A cleaning robot refills at a dock, whose nozzle enters a water coupling inside the robot's sheet-steel mast. The coupling needs a firm seat across the mast's open back.

- Datum: the coupling's axis, in the plane of the mast flanges' rear edges.
- The two flanges are 2.28 mm steel, 212 mm apart over their outsides. They end 36 mm above the axis and may carry tenons.
- The coupling seats on the front face with a stem 30 mm in diameter, and has two M4 screws on the centreline, 27 mm above and below the axis.
- If the robot drives on at full torque, the coupling pushes backward with 555 N.
- Free room: 15 mm behind the flanges, and 42 mm below the axis, where a tray of electronics begins.
- Drips of water are likely.
- 1,500 pieces a year.

The push of 555 N decides the thickness. A flat strip of 4.76 mm S235 spans the two flanges, about 210 mm between their middles. With the load spread over the 30 mm stem, the moment is 555 / 4 × (210 − 15) = 27,000 N mm. At the middle, less the two screw holes, 62 mm of height remain, so the section modulus is 62 × 4.76² / 6 = 234 mm³ and the stress 115 MPa. That is half the steel's yield.

The strip runs from 26 mm below the axis to 36 mm above. Only a short tongue in the middle goes 8 mm lower, to take the lower screw, and it stays clear of the tray. Both M4 holes are tapped in the plate.

Each end has a notch 20.25 mm high, into which a tenon of the mast's flange fits. The notches set the height before the bridge is welded on and powder coated with the mast.

The part in build123d (millimetres):

```python
"""Mast bridge, drawn in the mast's own frame: y runs backward from the mast's face, and z up along it. The brief's datum, the coupling's axis in the plane of the flanges' rear edges, is at (0, 96, 732). The wheels' whole 555 N on the dock's coupling bend it with 115 MPa."""

from math import radians, sin, tan
from build123d import *

CUT = Mode.SUBTRACT
LEFT, RIGHT = 1, -1
SIDES = (LEFT, RIGHT)
DOWN = (0, 0, -1)
AHEAD = (0, -1, 0)
BACK = (0, 1, 0)
PORT = (1, 0, 0)
STARBOARD = (-1, 0, 0)
FLOOR = 6.35
PLATE = 4.76
THIN = 2.28
CLINCH = {4: 5.4, 5: 6.4, 6: 8.75}  # holes for self-clinching nuts
WAIST_Z = 232
LEAN = 2
FRONT = Pos(0, -461, 0) * Rot(-LEAN, 0, 0)  # y = 0 is the face of the mast
FLAP = (162, 67, 22, 732)
BASE_LOW = WAIST_Z - FLOOR
TENON = 4
TENON_PLAY = 0.25
MAST_HALF = 106
MAST_DEEP = 96
BRIDGE_Z = (706, 768)
BRIDGE_TENON = 20
BATTERY_AT = (118, -198)
BATTERY_FEET = (-68, 32)
PULLER_X = 125
PULLER_Y = -300


def figure(points):
    """A face from its corners; a third number rounds that corner."""
    corners, edges = [], []
    for before, (x, y, *r), after in zip([points[-1], *points], points, [*points[1:], points[0]]):
        p = Vector(x, y)
        a, b = (Vector(*before[:2]) - p).normalized(), (Vector(*after[:2]) - p).normalized()
        half = radians(a.get_angle(b)) / 2
        corners.append([p + a * (r[0] / tan(half)), p + (a + b).normalized() * (r[0] / sin(half) - r[0]), p + b * (r[0] / tan(half))] if r else [p])
    for this, following in zip(corners, [*corners[1:], corners[0]]):
        if len(this) == 3:
            edges.append(Edge.make_three_point_arc(*this))
        if (this[-1] - following[0]).length > 1e-6:
            edges.append(Edge.make_line(this[-1], following[0]))
    return Face(Wire(edges))


def both(half):
    """The corners of a symmetric outline, from those of its +x half."""
    return [*half, *[(-x, *rest) for x, *rest in half[::-1]]]


def prism(plane, face, start, end):
    """A face or its corners, drawn out between two heights over a plane."""
    face = face if isinstance(face, Face) else figure(face)
    return Solid.extrude(plane.offset(start) * face, plane.z_dir * (end - start))


def block(x0, x1, y0, y1, z0, z1):
    return Solid.make_box(abs(x1 - x0), abs(y1 - y0), abs(z1 - z0), Plane((min(x0, x1), min(y0, y1), min(z0, z1))))


def rod(start, way, d, length, draft=0):
    plane = Plane(start, z_dir=way)
    return Solid.make_cone(d / 2, d / 2 - length * tan(radians(draft)), length, plane) if draft else Solid.make_cylinder(d / 2, length, plane)


def seen_from(frame, shape):
    return frame.inverse() * shape


def stand(point, way):
    """A place whose z axis points along way."""
    return Location(Plane(point, x_dir=BACK if way[0] else PORT, z_dir=way))


FACING = Plane.XZ  # (x, z), heights toward the front


def under(x, y):
    return Pos(x, y, BASE_LOW) * Rot(0, 180, 0)


UNITS = {
    "Battery": ("base", Pos(*BATTERY_AT, WAIST_Z), [(x, -100) for x in BATTERY_FEET], 6),
    "Contactor": ("base", Pos(-222, -222, WAIST_Z), [(0, 32), (0, -32)], 5),
    "Main fuse": ("base", Pos(-160, -330, WAIST_Z), [(42, 0), (-42, 0)], 5),
    "Fuse block": ("base", Pos(-100, -250, WAIST_Z), [(48, 0), (-48, 0)], 5),
    "Squeegee actuator": ("base", under(PULLER_X, PULLER_Y), [(40, -27), (-4, -27), (-22, 95)], 5),
    "Pump": ("base", under(36, -208), [(0, 46), (0, -46)], 5),
    "Solenoid valve": ("base", under(-34, -294), [(0, 26), (0, -26)], 5),
    "Filter": ("base", under(232, -195), [(12, 33), (-12, -33)], 5),
    "Wheel drive": ("mast", FRONT * stand((MAST_HALF, 54, 322), PORT), [(0, 72), (0, -72)], 4),
    "Brush drive": ("mast", FRONT * stand((-MAST_HALF, 54, 322), STARBOARD), [(0, 72), (0, -72)], 4),
    "Safety relay": ("mast", FRONT * stand((-MAST_HALF, 46, 624), STARBOARD), [(0, 50), (0, -50)], 4),
    "Refill elbow": ("bridge", FRONT * stand((0, MAST_DEEP, FLAP[3]), AHEAD), [(0, 27), (0, -27)], 4),
    "Computer": ("tray", FRONT * stand((0, MAST_DEEP, 630), AHEAD), [(a * 82, b * 22) for a in SIDES for b in SIDES], 4),
    "Converter": ("tray", FRONT * stand((-66, MAST_DEEP + THIN, 470), BACK), [(0, 44), (0, -44)], 4),
}


def unit_holes(host):
    """They are tapped in plate, and take self-clinching nuts in sheet."""
    return [place * rod((x, y, 0), DOWN, d if host in ("base", "bridge") else CLINCH[d], FLOOR) for on, place, holes, d in UNITS.values() if on == host for x, y in holes]


def bridge_tenons(grow=0):
    z, half = sum(BRIDGE_Z) / 2, BRIDGE_TENON / 2 + grow
    return [block(s * (MAST_HALF - THIN - grow), s * MAST_HALF, MAST_DEEP - 1, MAST_DEEP + TENON + 10 * grow, z - half, z + half) for s in SIDES]


low, high = BRIDGE_Z
with BuildPart() as bridge:
    add(prism(FACING, both([(MAST_HALF, high), (MAST_HALF, low), (22, low, 6), (12, low - 8, 6)]), -MAST_DEEP, -MAST_DEEP - PLATE))
    add([*bridge_tenons(TENON_PLAY / 2), *[seen_from(FRONT, hole) for hole in unit_holes("bridge")]], mode=CUT)

result = bridge.part
```
